Behind a servo motor's stator, this housing carries brake, rear bearing and resolver; stations are mm behind the motor's mounting face, angles start at one side. It joins a 60 mm frame at 64 (bore 53.91; four M3, 16.3 sideways, 26.7 up or down), a 49 mm brake at 96.5 (pilot 25.96; M3 at radius 21.75, 0/120/240°; 3 mm pin at 60°), a floating 26 x 8 bearing at 98.5 with a 1.2 mm circlip at 108.4, a 37 mm resolver rim from 111 to 115 (clamp screws M2.5, radius 21, 30/150/270°) and a gasketed cover at 109.6 (bore 50; four M2.5, 26.7 sideways, 16.3 up/down). On top, leads enter before 66, two M2.5 sit at 67.5, 8.3 either side, and an M3 earth screw at 69.2. Loads are 258 N at the bearing and 1.6 N m from the brake, with splash outside; 4,000 yearly.

So many seats and threads in one shell call for a casting, and the volume carries the die: A380, with the seats turned and the holes drilled afterwards.

Brake, bearing and resolver must share one axis. The brake's seat is therefore turned together with the 26.01 mm bearing bore, which also takes the brake's pilot. The seat is not a solid wall: a 33 mm boss and four ribs, 6.5 mm wide, stand under the three screws and the pin, with cored pockets between them. The slightly open bore lets the bearing float.

At the rear, a 37.01 mm recess centres the resolver. It is 3.5 mm deep, so the 4 mm rim stands proud and the clamp bears on it. A 49.85 mm ring centres the cover.

Two side lobes thin the flats and leave a way for the brake's leads. The outlet's threads are blind, so water cannot follow the screws inside. The earth screw gets a bare spot face, 7.5 mm across.

The model, in CadQuery:

```python
"""Rear housing."""

import math
import cadquery as cq

BODY, FLAT, NARROW_FLAT = 60, 39, 26.4  # across the flats; their width; the width of top and bottom behind the frame screws
NOTCH_R, EDGE_R = 5, 1.2  # the corner notches clear the mounting screws
LEDGE, LEDGE_EDGE, LEDGE_FOOT, CHANNEL_R = 23.6, 19.3, 22, 1.5  # the channels that lead to the frame screws
HOUSING_AT = 64
COVER_AT = 110
LUG_T = 4.5
SCREW_NEAR, SCREW_FAR = 16.3, 26.7  # frame and cover screws from the two middle planes
FRAME_SCREWS = [(a * SCREW_NEAR, b * SCREW_FAR) for a in (1, -1) for b in (1, -1)]
COVER_SCREWS = [(y, x) for x, y in FRAME_SCREWS]
OUTLET_SCREW_AT = 67.5
OUTLET_SCREW_SIDE = 8.3
M25 = 2.5
M25_PITCH = 0.45
M3 = 3
M3_CLEAR = 3.4
LEAD_IN = 0.5
STOCK = 0.6  # on cast faces that are machined
DRAFT, CORE_DRAFT, CAST_R = 0.6, 1.8, 0.8
REAR_BEARING = 10, 26, 8, 15.1  # 6000
REAR_BEARING_AT = 98.5
REAR_CLIP_GROOVE, REAR_CLIP_T = 27.2, 1.2  # DIN 472 26 x 1.2
CLIP_PLAY = 0.1
WAVE_H = 1.4
WAVE_END = REAR_BEARING_AT + REAR_BEARING[2] + WAVE_H
SHIM_T = 0.5
REAR_CLIP_AT = WAVE_END + SHIM_T
STATOR_D = 54
SPIGOT_L = 2
FRAME_BORE = STATOR_D - 0.09  # shrunk on at 180 C; 0.04 of grip is left when the motor is 80 K warm
HOUSING_ROOM = 51
HOUSING_DRAFT = 0.9
LOBE_W, LOBE_REACH, LOBE_R = 26, 27, 2.5  # the cores follow the flats, for even walls
WALL_AT, REAR_BOSS_D, SEAT_AT, SEAT_D, SEAT_RIB = 106, 33, 96.5, 49.5, 6.5  # the bearing's boss and four ribs are faced as the brake's seat
GASKET_SET = 0.4
HOUSING_END = COVER_AT - GASKET_SET
COVER_BORE = 50
WINDOW_W = 9
WINDOW_END = 66
EARTH_AT = 69.2
EARTH_SPOT_D, EARTH_SPOT_DEPTH = 7.5, 0.3  # faced bare for the lug
BRAKE_D = 49
WINDOW_OD = 38
POLE_RADIUS = (WINDOW_OD + BRAKE_D) / 4  # the middle of the outer pole
PIN_HOLE = 3.1
PIN_TURN = 60
YOKE_SCREW_TURN, SCREW_NOTCH = 0, 8
RESOLVER_AT = 111
RESOLVER_D = 37
RESOLVER_RIM = 4
RESOLVER_RECESS = RESOLVER_D + 0.01
RIM_AT = RESOLVER_AT + RESOLVER_RIM
CLAMP_AT = RIM_AT - 0.5  # the rim stands proud by more than its tolerance, so that the ring bears on it alone
CLAMP_SCREW_RADIUS = 21
CLAMP_SCREW_TURN = 270


def lean(height, angle=DRAFT):
    return height * math.tan(math.radians(angle))


def polar(radius, angle):
    return radius * math.cos(math.radians(angle)), radius * math.sin(math.radians(angle))


def thirds(radius, turn):
    return [polar(radius, turn + 120 * k) for k in range(3)]


def all_round(quarter):
    """Corners (x, y, radius) of a shape with two planes of symmetry, from those of its first quarter."""
    half = quarter + [(-x, y, r) for x, y, r in reversed(quarter)]
    return half + [(x, -y, r) for x, y, r in reversed(half)]


def outline(corners):
    """The arcs (x, y, radius, from, to) that round the corners (x, y, radius) of a shape."""
    arcs = []
    for (x0, y0, _), (x, y, radius), (x1, y1, _) in zip(corners[-1:] + corners[:-1], corners, corners[1:] + corners[:1]):
        course = math.degrees(math.atan2(y - y0, x - x0))
        turn = math.remainder(math.degrees(math.atan2(y1 - y, x1 - x)) - course, 360)
        side = math.copysign(1, turn)
        dx, dy = polar(side * radius / math.cos(math.radians(turn / 2)), course + turn / 2 + 90)
        arcs.append((x + dx, y + dy, radius, course - 90 * side, course - 90 * side + turn))
    return arcs


def section(arcs, z, inset=0):
    """A wire at height z through arcs (x, y, radius, from, to) and the lines between them, moved in by the inset."""
    path, last = cq.Workplane("XY", origin=(0, 0, z)), None
    for x, y, radius, start, end in arcs:
        radius -= math.copysign(inset, end - start)
        spots = [polar(radius, angle) for angle in (start, (start + end) / 2, end)]
        first, middle, final = [(x + dx, y + dy) for dx, dy in spots]
        if last is None:
            path = path.moveTo(*first)
        elif math.dist(last, first) > 1e-6:
            path = path.lineTo(*first)
        path = path.threePointArc(middle, final)
        last = final
    return path.close().val()


def tapered(arcs, z, height, angle):
    """A prism from height z that narrows by the draft angle."""
    ends = [section(arcs, z), section(arcs, z + height, lean(height, angle))]
    return cq.Workplane(obj=cq.Solid.makeLoft(ends, True))


def level(z):
    """Picks the edges that lie at height z."""

    def at_height(edge):
        box = edge.BoundingBox()
        return abs(box.zmin - z) + box.zlen < 0.01

    return at_height


def circles(*places):
    """Picks the round edges about z at places (diameter, z)."""

    def at_places(edge):
        return edge.geomType() == "CIRCLE" and any(
            abs(2 * edge.radius() - d) < 0.01 and level(z)(edge) for d, z in places
        )

    return at_places


def turned(points):
    """A body of revolution about z through points (diameter, z)."""
    return cq.Workplane("XZ").polyline([(d / 2, z) for d, z in points]).close().revolve(360, (0, 0, 0), (0, 1, 0))


def closed(points):
    """A turned profile, closed along the axis."""
    return [(0, points[0][1]), *points, (0, points[-1][1])]


def tapped(d, pitch, depth, run_out=3):
    """A blind thread from z = 0 down, over a core hole that is some pitches deeper."""
    core, floor = d - pitch, -depth - run_out * pitch
    return turned([(0, 0), (d, 0), (d, -depth), (core, -depth), (core, floor), (0, floor - lean(core / 2, 20))])


FRONT_SECTION = all_round([(BODY / 2, FLAT / 2, EDGE_R), (FLAT / 2, FLAT / 2, NOTCH_R), (FLAT / 2, BODY / 2, EDGE_R)])
REAR_SECTION = all_round([(BODY / 2, FLAT / 2, EDGE_R), (LEDGE_FOOT, FLAT / 2, 2 * CHANNEL_R), (LEDGE_EDGE, LEDGE, EDGE_R), (NARROW_FLAT / 2, LEDGE, CHANNEL_R), (NARROW_FLAT / 2, BODY / 2, EDGE_R)])


def lobed_room(d, foot_r=1.5):
    """The mouth of a core: a circle with lobes behind the flats."""
    x, y = LOBE_REACH - LOBE_R, LOBE_W / 2 - LOBE_R
    turn = math.degrees(math.asin((LOBE_W / 2 + foot_r) / (d / 2 + foot_r)))
    foot_x, foot_y = polar(d / 2 + foot_r, turn)
    half = [
        (x, y, LOBE_R, 0, 90),
        (foot_x, foot_y, foot_r, 270, 180 + turn),
        (0, 0, d / 2, turn, 180 - turn),
        (-foot_x, foot_y, foot_r, -turn, -90),
        (-x, y, LOBE_R, 90, 180),
    ]
    return half + [(-x, -y, r, start + 180, end + 180) for x, y, r, start, end in half]


def spigot(d, root, tip):
    """A cast spigot with its stock, left out in front of the lobes."""
    gap = cq.Workplane("XY", origin=(0, 0, tip)).rect(2 * BODY, LOBE_W + 0.8).extrude(root - tip, taper=CORE_DRAFT)
    return turned(closed([(d + 2.4 * STOCK, root), (d + 2 * STOCK, tip)])).cut(gap)


CLEAR_OF_ALL = 100  # a diameter beyond every corner
WINDOW_R = 2.7
COVER_THREAD, CLAMP_THREAD = 7, 5.3
OUTLET_THREAD, OUTLET_RUN_OUT = 3.8, 1.6  # blind, so that no water follows the screws into the motor
RING_D, SPIGOT_D = COVER_BORE - 0.15, FRAME_BORE
HOUSING_SPIGOT = [(SPIGOT_D - 0.6, HOUSING_AT - SPIGOT_L), (SPIGOT_D, HOUSING_AT - SPIGOT_L + 0.3), (SPIGOT_D, HOUSING_AT)]
REAR_BORE = REAR_BEARING[1] + 0.01  # H6: the outer ring floats
HOUSING_FRONT_BORE = [(SEAT_D, SEAT_AT - 2), (SEAT_D, SEAT_AT), (REAR_BORE + 0.6, SEAT_AT), (REAR_BORE, SEAT_AT + 0.3), (REAR_BORE, RESOLVER_AT - LEAD_IN)]
HOUSING_REAR_BORE = [(RESOLVER_RECESS + 0.6, CLAMP_AT), (RESOLVER_RECESS, CLAMP_AT - 0.3), (RESOLVER_RECESS, RESOLVER_AT), (REAR_BORE + 2 * LEAD_IN, RESOLVER_AT), (REAR_BORE, RESOLVER_AT - LEAD_IN)]
REAR_GROOVE = REAR_CLIP_AT - CLIP_PLAY, REAR_CLIP_AT + REAR_CLIP_T
HOUSING_RING = [(RING_D - 2 * LEAD_IN, CLAMP_AT), (RING_D, CLAMP_AT - LEAD_IN), (RING_D, HOUSING_END)]
YOKE_SCREWS, PIN_SPOT = thirds(POLE_RADIUS, YOKE_SCREW_TURN), polar(POLE_RADIUS, PIN_TURN)
CLAMP_SCREWS = thirds(CLAMP_SCREW_RADIUS, CLAMP_SCREW_TURN)
OUTLET_SCREWS = [(side * OUTLET_SCREW_SIDE, BODY / 2, OUTLET_SCREW_AT) for side in (1, -1)]


def seat_pockets(r=2):
    """The mouths of the pockets between the bearing's boss and the ribs of the brake's seat."""
    outer, inner = SEAT_D / 2 - STOCK, REAR_BOSS_D / 2
    outer_turn = math.degrees(math.asin((SEAT_RIB / 2 + r) / (outer - r)))
    inner_turn = math.degrees(math.asin((SEAT_RIB / 2 + r) / (inner + r)))
    ribs = sorted([PIN_TURN, *[YOKE_SCREW_TURN + 120 * k for k in range(4)]])
    return [
        [
            (*polar(outer - r, a + outer_turn), r, a - 90, a + outer_turn),
            (0, 0, outer, a + outer_turn, b - outer_turn),
            (*polar(outer - r, b - outer_turn), r, b - outer_turn, b + 90),
            (*polar(inner + r, b - inner_turn), r, b + 90, b - inner_turn + 180),
            (0, 0, inner, b - inner_turn, a + inner_turn),
            (*polar(inner + r, a + inner_turn), r, a + inner_turn + 180, a + 270),
        ]
        for a, b in zip(ribs, ribs[1:])
    ]


def rear_housing_casting():
    face, mouth, back, top = HOUSING_AT - STOCK, HOUSING_AT - SPIGOT_L - STOCK, HOUSING_END + STOCK, CLAMP_AT + STOCK
    floor = SEAT_AT - STOCK
    casting = (
        tapered(outline(REAR_SECTION), face, back - face, DRAFT)
        .union(tapered(outline(FRONT_SECTION), face, LUG_T + STOCK, DRAFT))
        .union(spigot(FRAME_BORE, face, mouth))
        .union(turned(closed([(RING_D + 2.6 * STOCK, back), (RING_D + 2 * STOCK, top)])))
        .cut(tapered(lobed_room(HOUSING_ROOM), mouth, floor - mouth, HOUSING_DRAFT))
    )
    casting = casting.edges().filter(level(floor)).fillet(0.6)
    for pocket in seat_pockets():
        casting = casting.cut(tapered(pocket, floor, WALL_AT - floor, 3))
    casting = casting.edges().filter(level(WALL_AT)).fillet(CAST_R)
    seat, rim = REAR_BEARING[1] - 2 * STOCK, RESOLVER_D - 2 * STOCK
    casting = casting.cut(turned(closed([(seat + 0.4, floor), (seat - 0.4, RESOLVER_AT + STOCK), (rim - 0.4, RESOLVER_AT + STOCK), (rim, top)])))
    return casting.edges().filter(circles((RING_D + 2.6 * STOCK, back), (rim - 0.4, RESOLVER_AT + STOCK))).fillet(STOCK)


housing = (
    rear_housing_casting()
    .cut(turned([(0, 55), (0, HOUSING_AT - SPIGOT_L), *HOUSING_SPIGOT, (CLEAR_OF_ALL, HOUSING_AT), (CLEAR_OF_ALL, 55)]))
    .cut(turned([(0, 120), (0, CLAMP_AT), *HOUSING_RING, (CLEAR_OF_ALL, HOUSING_END), (CLEAR_OF_ALL, 120)]))
    .cut(turned(closed(HOUSING_FRONT_BORE + HOUSING_REAR_BORE[-2::-1])))
    .cut(turned(closed([(REAR_CLIP_GROOVE, station) for station in REAR_GROOVE])))
    .cut(cq.Workplane("XY", origin=(0, 0, HOUSING_AT)).pushPoints(FRAME_SCREWS).circle(M3_CLEAR / 2).extrude(LUG_T))
)
for x, y in COVER_SCREWS:
    housing = housing.cut(tapped(M25, M25_PITCH, COVER_THREAD).translate((x, y, HOUSING_END)))
for x, y in CLAMP_SCREWS:
    housing = housing.cut(tapped(M25, M25_PITCH, CLAMP_THREAD).translate((x, y, CLAMP_AT)))

housing = (
    housing.cut(cq.Workplane("XY", origin=(0, 0, HOUSING_END)).pushPoints(YOKE_SCREWS).circle(SCREW_NOTCH / 2).extrude(10))
    .cut(cq.Workplane("XY", origin=(0, 0, SEAT_AT)).pushPoints(YOKE_SCREWS).circle(M3_CLEAR / 2).extrude(2 * (HOUSING_END - SEAT_AT)))
    .cut(cq.Workplane("XY", origin=(0, 0, SEAT_AT)).pushPoints([PIN_SPOT]).circle(PIN_HOLE / 2).extrude(CLAMP_AT - SEAT_AT))
)

# window for the leads
window = cq.Workplane("XZ", origin=(0, BODY / 2, WINDOW_END - 5)).rect(WINDOW_W, 10).extrude(6).edges("|Y").fillet(WINDOW_R)
housing = housing.cut(window)

for place in OUTLET_SCREWS:
    thread = tapped(M25, M25_PITCH, OUTLET_THREAD, OUTLET_RUN_OUT)
    housing = housing.cut(thread.rotate((0, 0, 0), (1, 0, 0), -90).translate(place))

earth_spot = (0, BODY / 2 - EARTH_SPOT_DEPTH, EARTH_AT)
housing = (
    housing.cut(cq.Workplane("ZX", origin=earth_spot).circle(EARTH_SPOT_D / 2).extrude(1))
    .cut(cq.Workplane("ZX", origin=earth_spot).circle(M3 / 2).extrude(6, both=True))
)

result = housing
```
